A slide switch sits inside a toy's housing, and a child has to work it from outside. This part links the two. Distances run outward from the switch's face, along its lever.
- Lever 4 wide, 3 high and 4 long, moving 2 mm either way from the middle.
- Housing wall 2 thick, its outer face at 7.3 on the lever's line, leaning back by 18 degrees toward the top.
- Window in the wall, 11.8 wide and 6.0 high, centred on the lever's middle position.
- The housing is already closed when this part is fitted.
- At both ends of the travel nothing may poke in through the window.
- Must not pull off in normal use; 30,000 a year.

Since the housing is shut, the cap goes in from outside: a 6.4 x 5.4 stem passes through the window and presses onto the lever. Its socket is 3.92 x 2.92 and 3.6 deep, so it grips by 0.08 each way, and a chamfer leads the lever in.

A flange outside the wall shuts the window. It leans by the same 18 degrees and runs about 0.5 off the wall. At 16.4 wide it still laps the window by 0.3 when the lever is at its end: 8.2 − 2 − 5.9. Its height of 8 laps by about 1 above and below.

The end stands about 4 mm out of the wall, with two grooves for a fingertip. A core hollows the stem beyond the socket, so that the thick middle doesn't sink. It is injection moulded in ABS, parted at the back of the flange.

The model, in build123d:

```python
"""Switch cap. From the socket at z = 0, which is pressed onto the lever through the cover's window, past a slanted flange to a ribbed end.
Once fitted, z = 0 lies 0.4 outside the switch's face, and -Y points up."""

from build123d import *

DRAFT = 0.5  # degrees, on the walls along the mould's pull; the socket, the grooves and the flange's edges go without
BOTH = (1, -1)
PITCH = 10
TIP = 0.3
SWITCH_LEVER = (4, 4, 3)
KNOB = (6.4, 5.4, 11)
KNOB_SOCKET = 3.6
KNOB_GRIP = 0.08
KNOB_FLANGE, KNOB_SEAT, KNOB_SLANT = (16.4, 8, 1.5), 7.4, 18  # the flange lies outside the cover's sloping wall and shuts its window


def brick(x0, x1, y0, y1, z0, z1):
    return Solid.make_box(abs(x1 - x0), abs(y1 - y0), abs(z1 - z0), Plane((min(x0, x1), min(y0, y1), min(z0, z1))))


def rib(x, y, w, length, z0, z1, grow=-1):
    """A drafted block of w by length at z0."""
    with BuildPart() as block:
        with BuildSketch(Plane.XY.offset(z0)):
            with Locations((x, y)):
                Rectangle(w, length)
        extrude(amount=abs(z1 - z0), dir=(0, 0, z1 - z0), taper=-grow * DRAFT)
    return block.part


def row(count, step=PITCH):
    return [(i - (count - 1) / 2) * step for i in range(count)]


KNOB_PLANE = Pos(0, 0, KNOB_SEAT) * Rot(KNOB_SLANT, 0, 0)

(w, h, length), (long, high, thick), (lx, _, lz) = KNOB, KNOB_FLANGE, SWITCH_LEVER
middle = KNOB_SEAT + thick / 2
with BuildPart() as cap:
    add(KNOB_PLANE * brick(-long, long, -high, high, 0, thick))
    add(brick(-long / 2, long / 2, -high / 2, high / 2, 0, length), mode=Mode.INTERSECT)
    add([rib(0, 0, w, h, middle, 0), rib(0, 0, w, h, middle, length)])
    add(brick(*[s * (size - KNOB_GRIP) / 2 for size in (lx, lz) for s in BOTH], 0, KNOB_SOCKET), mode=Mode.SUBTRACT)
    chamfer(cap.faces().sort_by(Axis.Z)[0].inner_wires()[0].edges(), TIP)
    add(rib(0, 0, lx - 1, lz - 1, 0, length - 2), mode=Mode.SUBTRACT)
    add([brick(x - 0.4, x + 0.4, -h, h, length - 0.5, length) for x in row(2, 2.2)], mode=Mode.SUBTRACT)

result = cap.part
```
